Inside a micro servo, this gear takes the motor's speed down by 50:9 and drives the next wheel at 4:1. Heights are in mm above the case deck, on the axis of a fixed 1.2 diameter steel pin.

- Below: the pin's boss, top at 0.15.
- Above, on the same pin: another gear, underside at 2.3.
- Motor pinion: nine teeth, module 0.176, 25° pressure angle, 2.04 over tips, 5.2 away, height 0 to 1.5.
- Driven wheel: 40 teeth, module 0.227, 25°, 9.43 over tips, 5.7 away on the opposite side, height 1.1 to 2.1.
- A 2.1 diameter collar stands on the driven wheel's axis, up to 1.05.
- Tooth load on the driven wheel: about 5 N. Speed: 3,600 rpm, reversing, greased.
- Parts are dropped on from above.
- Annual quantity: 1,000,000.

There is only 2.15 mm between boss and upper gear, so wheel and pinion are one PA6 moulding, 2.05 mm high. That leaves 0.05 mm free at each end.

The wheel has 50 teeth and measures 9.06 mm over its tips. The neighbouring collar decides how large it can be: its near side is 4.65 mm from the pin, and the wheel passes it by 0.12 mm. A face of 0.7 mm is enough at this light load and keeps the wheel below the next one.

The pinion has ten teeth, 2.85 mm over tips and 1.35 mm long, which spans the driven wheel's face. Its profile is shifted outward, leaving 0.31 mm of rim over the bore.

The bore is 1.24 mm for a free, greased fit on the pin. The pinion's upper tooth ends are chamfered so that the driven wheel slides into mesh during assembly.

The part in build123d (millimetres):

```python
"""First gear. Origin: on the pin's axis, at the wheel's underside, 0.2 above the deck; the motor pinion lies toward -x."""

from math import acos, cos, pi, radians, sin, tan
from build123d import *

STACK_PLAY = 0.05
RUN_PLAY = 0.04
LEAD_IN, SMALL_LEAD_IN, EDGE_BREAK = 0.3, 0.2, 0.1  # the small ones are for thin walls, teeth and the ends of thin shafts
TEETH = [(9, 50), (10, 40), (10, 34), (8, 25)]  # pinion and wheel of each stage
OUTPUT_X, PIN_X = 5.3, -0.4
MOTOR_X, CENTRE_PLAY = -5.6, 0.02
CENTRES = [PIN_X - MOTOR_X] + 3 * [OUTPUT_X - PIN_X]
MODULES = [2 * (centres - CENTRE_PLAY) / sum(pair) for centres, pair in zip(CENTRES, TEETH)]  # 0.176, 0.23, 0.26, 0.34
PRESSURE_ANGLE, SHIFT = [25, 25, 27, 27], [0.45, 0.36, 0.3, 0.33]
PINION_ADDENDUM, WHEEL_ADDENDUM = [0.87, 0.92, 0.92, 0.87], [1.24, 1.11, 1.12, 1.14]
BACKLASH, TIP_ROOM, ROOT_ROUND = 0.1, 0.15, 0.35
WHEEL_Z = [16.2, 17.1, 18.3, 20.5]  # undersides of the four wheels, from the case's base, which is 16 below the deck
WHEEL_T = [0.7, 1, 2, 4.4]  # their face widths
OUTPUT_TOP = WHEEL_Z[3] + WHEEL_T[3]
GEAR_TOP = [z + STACK_PLAY * way for z, way in ((WHEEL_Z[2], -1), (WHEEL_Z[3], -1), (OUTPUT_TOP, 1))]  # upper ends of the three compound gears
PIN_D = 1.2
UP = (Align.CENTER, Align.CENTER, Align.MIN)


def level(z, x=0):
    """A horizontal plane at height z, with its origin on the axis at x."""
    return Plane.XY.offset(z).shift_origin((x, 0, z))


def polar(radius, angle):
    return radius * cos(angle), radius * sin(angle)


def lead_in(diameter, size, facing):
    """The cone that chamfers the mouth of a hole at z = 0; facing is 1 if the mouth looks up, -1 if down."""
    with BuildPart() as cone:
        with BuildSketch(Plane.XZ):
            Polygon((0, 0), (diameter / 2 + size, 0), (diameter / 2 - size, -2 * facing * size), (0, -2 * facing * size), align=None)
        revolve(axis=Axis.Z)
    return cone.part


def tooth_lead_in(tip_radius):
    """The ring that chamfers the upper ends of a pinion's teeth at z = 0, so that its wheel slides into mesh."""
    with BuildPart() as ring:
        with BuildSketch(Plane.XZ):
            Polygon((tip_radius - SMALL_LEAD_IN, 0), (tip_radius + EDGE_BREAK, -SMALL_LEAD_IN - EDGE_BREAK), (tip_radius + EDGE_BREAK, 0), align=None)
        revolve(axis=Axis.Z)
    return ring.part


def tip_radius(stage, member):
    """Of that stage's pinion (member 0) or wheel (member 1)."""
    return MODULES[stage] * (TEETH[stage][member] / 2 + (PINION_ADDENDUM[stage] + SHIFT[stage], WHEEL_ADDENDUM[stage] - SHIFT[stage])[member])


def teeth(stage, member, first):
    """The outline of that stage's pinion or wheel, with involute flanks and round roots; the first tooth stands at that angle."""
    module, count, shift, alpha = MODULES[stage], TEETH[stage][member], (SHIFT[stage], -SHIFT[stage])[member], radians(PRESSURE_ANGLE[stage])
    base_r, tip_r = module * count / 2 * cos(alpha), tip_radius(stage, member)
    root_r = CENTRES[stage] - CENTRE_PLAY - tip_radius(stage, 1 - member) - module * TIP_ROOM
    foot_r = root_r + module * ROOT_ROUND
    start_r = max(base_r, foot_r)
    if start_r - foot_r < module / 10:
        foot_r = start_r

    def half_tooth(radius):
        angle = acos(min(base_r / radius, 1))
        return (pi / 2 + 2 * shift * tan(alpha) - BACKLASH / 2) / count + (tan(alpha) - alpha) - (tan(angle) - angle)

    flank = [start_r + (tip_r - start_r) * (k / 4) ** 1.5 for k in range(5)]
    step = 2 * pi / count
    with BuildSketch() as sketch:
        with BuildLine():
            for middle in (radians(first) + k * step for k in range(count)):
                rising, falling = ([polar(r, middle + side * half_tooth(r)) for r in flank] for side in (-1, 1))
                feet = [polar(foot_r, middle + turn) for turn in (-half_tooth(foot_r), half_tooth(foot_r), step - half_tooth(foot_r))]
                Spline(*rising)
                ThreePointArc(rising[-1], polar(tip_r, middle), falling[-1])
                Spline(*falling[::-1])
                if foot_r < start_r:
                    Line(feet[0], rising[0])
                    Line(falling[0], feet[1])
                ThreePointArc(feet[1], polar(root_r, middle + step / 2), feet[2])
        make_face()
    return sketch.sketch


def pinion(stage, facing):
    """That stage's pinion, with a tooth toward its wheel."""
    return teeth(stage, 0, facing)


def wheel(stage, facing):
    """That stage's wheel, with a gap toward its pinion."""
    return teeth(stage, 1, facing + 180 / TEETH[stage][1])


stage = 0
shaft = PIN_D
facing = (180, 0)

height = GEAR_TOP[stage] - WHEEL_Z[stage]
with BuildPart() as gear:
    extrude(wheel(stage, facing[0]), amount=WHEEL_T[stage])
    extrude(level(WHEEL_T[stage]) * pinion(stage + 1, facing[1]), amount=height - WHEEL_T[stage])
    Cylinder((shaft + RUN_PLAY) / 2, height, align=UP, mode=Mode.SUBTRACT)
    add(lead_in(shaft + RUN_PLAY, LEAD_IN, -1), mode=Mode.SUBTRACT)
    with Locations((0, 0, height)):
        add(tooth_lead_in(tip_radius(stage + 1, 0)), mode=Mode.SUBTRACT)

result = gear.part
```
